A robot vacuum's brush roller throws dirt back into the bin. This part is the chamber round it; 60,000 a year. Datum: floor under the robot's centre; x rearward, y right, z up.

- Roller: axis x = -19, z = 20; bristles to radius 20.5. To come out, it slides 5 mm to the left with its bearing block, off the drive's square peg, then drops.
- Left end: a bearing block, 14 x 14 mm, at y = -73 to -83.
- Right end: a belt drive with motor, about 0.1 kg, bolts to a face at y = 74, at x = -19 ± 26.8, z = 20. Roller torque peaks at 0.15 N m.
- Bin: its front wall leans 2° and is at x = 19.2 at z = 31. Its window is 72 x 17 mm, z = 23 to 40. A 3 mm foam seal should be squeezed to 2.25 mm.
- Chassis bosses: (-53.5, -80), (8, -99.5), (13.4, 84.5), tops z = 19.5.
- A guard below snaps in with four 8 mm hooks at x = -45.6, y = ±36 and x = 8.6, y = ±46, and tilts off.

The chamber has to be smooth, airtight and full of exact faces, so it is one ABS moulding. An arch of radius 22 leaves 1.5 mm round the bristles: close enough for the air to sweep the wall, and free of rubbing. The wall is 2.2 mm thick.

Behind the arch a short duct leads straight to the bin's window. Its end face leans 2° like the bin's wall and stands 2.25 mm ahead of it, so the seal is squeezed evenly from sill to lintel.

At the left a slotted plate holds the bearing block. The slot is 14.4 mm wide and open below, so the roller can be taken out once the guard is off. The end wall stands more than 5 mm beyond the block, which leaves room for the slide off the peg. The right end is open for the drive, with a boss on each side for a 2.2 mm screw.

A flange at axis height has four slots for the guard's hooks. They are 4.8 mm longer than the hooks, which lets the guard tilt. Three ears rest on the chassis bosses.

The model, in build123d:

```python
"""Roller housing."""

import math
from build123d import *

DRAFT = 1
RIB_DRAFT = 0.5
THIN = 2
BIG_HOLE = 3.2
BOSS = 4.8
PILOT = 1.7
BELLY, TOP = 10, 78
FLANGE_TOP = 19.5
ROLLER_X = -19
ROLLER_Z = 20
ROLLER_HUB_Y = 72.8
HOOD_R, HOOD_WALL, HOOD_Y0, HOOD_Y1, BLOCK = 22, 2.2, -88.5, 74, 14
HOOD_EARS, HOOD_SCREW_X = [(-53.5, -80), (8, -99.5), (13.4, 84.5)], 26.8
GUARD_X0 = -48.5
CATCHES, CATCH_W, CATCH_PLAY = [(-45.6, 36, -1), (8.6, 46, 1)], 8, 2.4  # face of the arm, its place across, the way its barb points; the play lets the guard tilt off
BIN_X0 = 18
BIN_X1 = 75
BIN_TOP = 66
BIN_DRAFT = 2
BIN_X = (BIN_X0 + BIN_X1) / 2
INLET = (36, 23, 40)
WINDOW_R = 2
GASKET = 3
GASKET_FITTED = 2.25
CUT, KEEP = Mode.SUBTRACT, Mode.INTERSECT
FAR = 200


def tan(degrees):
    return math.tan(math.radians(degrees))


def polar(r, degrees, at=(0, 0)):
    return at[0] + r * math.cos(math.radians(degrees)), at[1] + r * math.sin(math.radians(degrees))


def rect(x0, x1, y0, y1, r=0):
    with BuildSketch() as sketch:
        with Locations(((x0 + x1) / 2, (y0 + y1) / 2)):
            RectangleRounded(abs(x1 - x0), abs(y1 - y0), r) if r else Rectangle(abs(x1 - x0), abs(y1 - y0))
    return sketch.sketch


def rects(length, width, *points, r=0):
    with BuildSketch() as sketch:
        with Locations(*points):
            RectangleRounded(length, width, r) if r else Rectangle(length, width)
    return sketch.sketch


def discs(d, *points):
    with BuildSketch() as sketch:
        with Locations(*points or [(0, 0)]):
            Circle(d / 2)
    return sketch.sketch


def poly(*points, r=0):
    with BuildSketch() as sketch:
        Polygon(*points, align=None)
        if r:
            fillet(sketch.vertices(), r)
    return sketch.sketch


def link(a, ra, b, rb):
    """Two circles and the tangents between them."""
    way = math.degrees(math.atan2(b[1] - a[1], b[0] - a[0]))
    turn = math.degrees(math.acos((ra - rb) / math.dist(a, b)))
    a1, a2, b1, b2 = polar(ra, way + turn, a), polar(ra, way - turn, a), polar(rb, way + turn, b), polar(rb, way - turn, b)
    with BuildSketch() as sketch:
        with BuildLine():
            ThreePointArc(a1, polar(-ra, way, a), a2)
            Line(a2, b2)
            ThreePointArc(b2, polar(rb, way, b), b1)
            Line(b1, a1)
        make_face()
    return sketch.sketch


def prisms(outline, z0, z1, draft=DRAFT):
    """The outline, extruded from height z0 to z1; it narrows on the way."""
    faces = [face for part in (outline if isinstance(outline, list) else [outline]) for face in part.faces()]
    faces, rise = [face if face.normal_at().Z > 0 else -face for face in faces], Vector(0, 0, abs(z1 - z0))
    solids = [Solid.extrude_taper(face, rise, draft) if draft else Solid.extrude(face, rise) for face in faces]
    return [(solid if (solid.center().Z > 0) == (z1 > z0) else solid.mirror(Plane.XY)).moved(Pos(0, 0, z0)) for solid in solids]


def pad(outline, z0, z1, draft=DRAFT, mode=Mode.ADD):
    add(prisms(outline, z0, z1, draft), mode=mode)


def pocket(outline, z0, z1, draft=DRAFT):
    pad(outline, z0, z1, draft, CUT)


def parted(outline, z0, parting, z1, draft=DRAFT):
    """A body that is widest at its parting line."""
    return [low.fuse(high) for low, high in zip(prisms(outline, parting, z0, draft), prisms(outline, parting, z1, draft))]


def across(profile, y0, y1):
    """A profile in x and z, extruded from y0 to y1."""
    return [Solid.extrude((Plane.XZ.offset(-y0) * face), (0, y1 - y0, 0)) for face in profile.faces()]


def bin_wall(x, z):
    """Where a wall of the bin that has x at the rim lies at height z."""
    return x + (BIN_TOP - z) * math.copysign(tan(BIN_DRAFT), BIN_X - x)


def hood_section(r, lean):
    """An arch over the roller; its legs lean in or out by the draft."""
    foot = BELLY + THIN
    off = lean * (ROLLER_Z - foot) * tan(DRAFT)
    with BuildSketch() as section:
        with BuildLine():
            ThreePointArc((ROLLER_X - r, ROLLER_Z), (ROLLER_X, ROLLER_Z + r), (ROLLER_X + r, ROLLER_Z))
            Polyline((ROLLER_X + r, ROLLER_Z), (ROLLER_X + r + off, foot), (ROLLER_X - r - off, foot), (ROLLER_X - r, ROLLER_Z))
        make_face()
    return section.sketch


def window(sizes, grow=0):
    half, sill, lintel = sizes
    return rect(-half - grow, half + grow, sill - grow, lintel + grow, WINDOW_R + grow)


def window_core(sizes, x0, x1):
    """The way through a window, from x0 to x1, where it is narrower by its draft."""
    return [solid.moved(Location(Plane.YZ)) for solid in prisms(window(sizes), x0, x1, RIB_DRAFT)]


def facing(x):
    """All that lies on the bin's side of a face that is parallel to the bin's wall, and has x at the rim."""
    return across(poly((bin_wall(x, 0), 0), (bin_wall(x, TOP), TOP), (BIN_X, TOP), (BIN_X, 0)), -FAR, FAR)


def hood_bores(y1):
    return across(discs(PILOT, *[(ROLLER_X + side * HOOD_SCREW_X, ROLLER_Z) for side in (-1, 1)]), HOOD_Y1 - 6, y1)


out, top = HOOD_R + HOOD_WALL, ROLLER_Z + HOOD_WALL
front_ear, rear_ear, drive_ear = HOOD_EARS
with BuildPart() as room:
    add(across(hood_section(HOOD_R, 1), -FAR, FAR))
    pad(rect(-FAR, FAR, HOOD_Y0 - 0.3, FAR), BELLY, TOP, RIB_DRAFT, KEEP)
with BuildPart() as fork:  # it holds the idle end's bearing block
    pad(rects(2 * HOOD_R + 2, 2.4, (ROLLER_X, -ROLLER_HUB_Y - 6.5)), ROLLER_Z + out, BELLY + THIN, RIB_DRAFT)
    add(across(hood_section(HOOD_R + 1, 0), -FAR, FAR), mode=KEEP)
    pocket(rects(BLOCK + 0.36, 9, (ROLLER_X, -ROLLER_HUB_Y - 6.5)), BELLY + THIN, ROLLER_Z + BLOCK / 2, RIB_DRAFT)
with BuildPart() as housing:
    add(across(hood_section(out, -1), -FAR, HOOD_Y1))
    add(parted(rect(-FAR, FAR, HOOD_Y0 - HOOD_WALL, FAR), 0, ROLLER_Z, TOP, RIB_DRAFT), mode=KEEP)
    pad(rect(ROLLER_X, BIN_X0, -INLET[0] - GASKET - 0.3, INLET[0] + GASKET + 0.3), ROLLER_Z, INLET[2] + GASKET)  # duct to the bin
    pad(rect(GUARD_X0 - 1, 12, HOOD_Y0 + 5, HOOD_Y1), ROLLER_Z, top, 0)  # flange for the guard's catches
    ears = [link(front_ear, 3.4, (GUARD_X0, front_ear[1]), 3.4), link(rear_ear, 3.4, (3, HOOD_Y0 + 6), 4), link(drive_ear, 2.9, (drive_ear[0], HOOD_Y1 - 10), 2.9), rect(10, 16.3, 60, 70)]
    pad(ears, ROLLER_Z, top, 0)
    pad(discs(5.6, *HOOD_EARS), ROLLER_Z, FLANGE_TOP, 0)
    add(across(discs(BOSS + 0.6, *[(ROLLER_X + side * HOOD_SCREW_X, ROLLER_Z) for side in (-1, 1)]), HOOD_Y1 - 7, HOOD_Y1))
    add([room.part, *facing(BIN_X0 - GASKET_FITTED), *window_core(INLET, BIN_X0, ROLLER_X), *hood_bores(HOOD_Y1)], mode=CUT)
    add(fork.part)
    pocket([rect(x + way * 0.2, x - way * 2.3, y - CATCH_W / 2 - CATCH_PLAY, y + CATCH_W / 2 + CATCH_PLAY) for x, far, way in CATCHES for y in (-far, far)], ROLLER_Z, top, 0)
    pocket(discs(BIG_HOLE, *HOOD_EARS), FLANGE_TOP, top, 0)

result = housing.part
```
